This part closes the rear of a rinse bowl and carries the spindle. Depths in mm from the bowl's inner rear face; angles from three o'clock, seen from the front.
- Bowl back: 4 thick, hole 191; twelve M4 screws from inside on a 206.5 circle, first at 0°, reaching 6 past it.
- Shaft: 40 across, 1,800 rpm.
- Lip seal, 62 x 8, flush with the bowl's inside; its cover ring has four M3 screws on 74, at 45°.
- Bearing housing: face at depth 16, 140 across, spigot 80 x 3 forward; six M6 screws on 120, first at 0°, reaching 8 in. A 62 mm seal cartridge inside it bears forward at depth 12.5.
- Two M4 cable clips behind, radius 100, at 195° and 345°.

Ultrapure water at 60 °C wets the front, and any that passes the lip must not reach the bearings. Before the motor is propped, 21 kg hang 200 behind the joint. 200 yearly.

Ultrapure water asks for 316L, electropolished. Nearly every face is round and must share the shaft's axis, so it is turned, then drilled and milled.

A spigot of 190.8 centres it in the bowl, and a rim of 227 lies behind the bowl's back. The hanging drive loads the worst M4 screw with 4 × 21 × 9.81 × 200 / (12 × 206.5) = 67 N, which is little.

Water can creep along those screws, so the O-ring groove lies outside them, from 214.6 to 220 across and 1.5 deep, and their holes are blind: 9 deep in 12 mm. The housing's M6 holes, 12 deep in 16, are blind too.

The lip seal sits in a 62 mm bore against a web with a 44 mm hole. Behind the web an 80 mm recess takes the housing. A channel 6 wide and 5 deep runs down the rear face to a radius of 81, past the housing's edge at 70, so leaked water drips out before it meets the bearings.

The part in OpenSCAD (millimetres):

```openscad
// Drive flange. What passes the lip seal runs down the weep channel and drips out at its end, and never reaches the bearings.
// z = 0 in the bowl's inner rear face, and z grows toward the front. Names that end in _D are depths behind the face of the machine's door; the bowl's inner rear face lies at 340.

$fn = 96;
TURN_FN = 360;  // for the large diameters
eps = 0.01;

SIDES = [-1, 1];

function polar(r, angle) = [r * cos(angle), r * sin(angle)];
function circle_of(n, d, start = 0) = [for (i = [0 : n - 1]) polar(d / 2, start + 360 * i / n)];

BACK_D = 340;
BACK_T = 4;
DRIVE_HOLE = 191;
FLANGE_SCREWS = circle_of(12, 206.5);
FLANGE = 227;
FLANGE_END_D = 356;
FLANGE_BORE = 44;
FLANGE_TAP_L = 9;
FLANGE_GROOVE = [214.6, 220];
FLANGE_GROOVE_H = 1.5;
WEEP_W = 6;
WEEP_H = 5;
WEEP_R = 78;
FLANGE_CLIPS = [for (s = SIDES) polar(100, 270 + s * 75)];  // between its screws
BEARING = 62;
HOUSING_SPIGOT = 80;
HOUSING_SCREWS = circle_of(6, 120);
RETAINER_SCREWS = circle_of(4, 74, 45);
HOUSING_TAP_L = 12;
RETAINER_TAP_L = 9;
LIP_SEAL_W = 8;
FLUID_SEAL_D = FLANGE_END_D - 3.5;

end = BACK_D - FLANGE_END_D;
recess = BACK_D - FLUID_SEAL_D;

module bore(d, z0, z1, places = [[0, 0]]) {
    for (p = places)
        translate([p[0], p[1], z0])
            cylinder(d = d, h = z1 - z0);
}

// Revolves a profile of [diameter, z] about z.
module turn(profile) {
    rotate_extrude($fn = TURN_FN)
        polygon([for (p = profile) [p[0] / 2, p[1]]]);
}

module groove(inner, outer, z0, z1) {
    turn([[inner, z0], [outer, z0], [outer, z1], [inner, z1]]);
}

module weep_channel() {
    translate([0, 0, end - eps])
        linear_extrude(WEEP_H + eps)
            hull()
                for (y = [0, -WEEP_R])
                    translate([0, y])
                        circle(d = WEEP_W);
}

difference() {
    turn([
        [BEARING + 1, 0],
        [DRIVE_HOLE - 1.2, 0],
        [DRIVE_HOLE - 0.2, -0.5],
        [DRIVE_HOLE - 0.2, -BACK_T],
        [FLANGE, -BACK_T],
        [FLANGE, end + 1],
        [FLANGE - 2, end],
        [HOUSING_SPIGOT + 1, end],
        [HOUSING_SPIGOT, end + 0.5],
        [HOUSING_SPIGOT, recess],
        [FLANGE_BORE, recess],
        [FLANGE_BORE, -LIP_SEAL_W],
        [BEARING, -LIP_SEAL_W],
        [BEARING, -1]
    ]);
    groove(FLANGE_GROOVE[0], FLANGE_GROOVE[1], -BACK_T - FLANGE_GROOVE_H, -BACK_T + eps);
    weep_channel();
    bore(4, -BACK_T - FLANGE_TAP_L, -BACK_T + eps, FLANGE_SCREWS);
    bore(3, -RETAINER_TAP_L, eps, RETAINER_SCREWS);
    bore(6, end - eps, end + HOUSING_TAP_L, HOUSING_SCREWS);
    bore(4, end - eps, end + FLANGE_TAP_L, FLANGE_CLIPS);
}
```
